Forty loose pins form the internal "teeth" of a cycloidal robot reducer. Hardened discs with rounded lobes roll over them and push them into the housing.

- Each pin lies in a round-bottomed groove of 6.000 mm diameter, 2.7 mm deep, in ductile iron. It must be free to roll there.
- The groove is 24.3 mm long. A bearing ring closes each end and must not be pinched.
- Two discs, each 12 mm thick, bear on it side by side. The most loaded pin takes about 0.7 kN from a disc at rated torque and 3.4 kN in an emergency stop.
- The reducer's backlash is trimmed by choice of pin, in steps of 0.001 mm.
- Runs in grease.
- 200,000 a year.

At 200,000 a year a plain cylinder should come from wire with no bar wasted. So the pin is cold headed in 100Cr6, hardened right through, then ground centreless and on both ends. Through-hardening suits a pin that rolls, because any part of its surface may come under load.

The diameter is 5.996 mm, 0.004 under the groove, which lets it turn. Centreless grinding holds the 0.001 mm grades from which the fitter picks a set. Length is 24 mm, so 0.3 mm of end play remains and the rings are never pinched. Both ends have a 0.4 mm chamfer, which helps the pin into its groove at assembly.

CAD program (build123d, mm):

```python
"""Ring pin."""

from build123d import *

PIN_GROOVE_D = 6
PIN_D = PIN_GROOVE_D - 0.004  # free to roll in its groove; grades in steps of 0.001 set the play of each unit
PIN_L = 24
PIN_EDGE = 0.4  # on the pins' ends and the grooves' mouths
UP = (Align.CENTER, Align.CENTER, Align.MIN)

with BuildPart() as part:
    Cylinder(PIN_D / 2, PIN_L, align=UP)
    chamfer(part.edges().filter_by(GeomType.CIRCLE), PIN_EDGE)

result = part.part
```
